The remote of a toy puppy has paw-shaped groups of push keys; this is the key for a single toe. Six go in each remote, 600,000 a year.

Heights in mm above the circuit board's top:

- The key works through an oval hole, 7.4 × 5.2, in a shell whose underside is at 4.2 and whose outside is at 6.
- Below it stands a silicone dome with a flat crown, 4 across. The dome is 3.3 high when free, returns the key and closes the contact after 0.8 of travel.
- A small finger must still feel the key when it is fully pressed.
- The key must not come out through the hole, and must not press its neighbours. Across the oval's short axis there is 3.7 of room from its centre.
- Keys are dropped into the upturned shell by hand.

Separate keys keep one toe from pressing the next, and a flange is the simplest way to hold each of them. The key is an oval of 7 × 4.8 mm, which leaves 0.2 mm on each side in the hole.

The flange is 0.8 mm wider all round and 1 mm thick. It stops under the shell and reaches 3.2 mm from the centre across the short axis, clear of the next key. Its underside is at 3.2 mm, so the 3.3 mm dome is pressed by 0.1 mm and the key doesn't rattle.

The top is at 7.5 mm. That is 1.5 mm above the shell at rest and still 0.7 mm when pressed. A 1 mm radius round the top makes it pleasant to the finger.

It is moulded in ABS, coloured through, so the colour can't wear off. The gate sits on the flange, where its mark is hidden.

The model, in CadQuery:

```python
"""Toe key."""

import cadquery as cq

TOE_KEY = (7, 4.8)
KEY_FOOT = 3.2
KEY_FLANGE = 1
KEY_TOP = 7.5
KEY_LAP = 0.8


flange = (
    cq.Workplane("XY", origin=(0, 0, KEY_FOOT))
    .ellipse(TOE_KEY[0] / 2 + KEY_LAP, TOE_KEY[1] / 2 + KEY_LAP)
    .extrude(KEY_FLANGE)
)

result = (
    flange.faces(">Z")
    .workplane()
    .ellipse(TOE_KEY[0] / 2, TOE_KEY[1] / 2)
    .extrude(KEY_TOP - KEY_FOOT - KEY_FLANGE)
    .edges(">Z")
    .fillet(1)
)
```
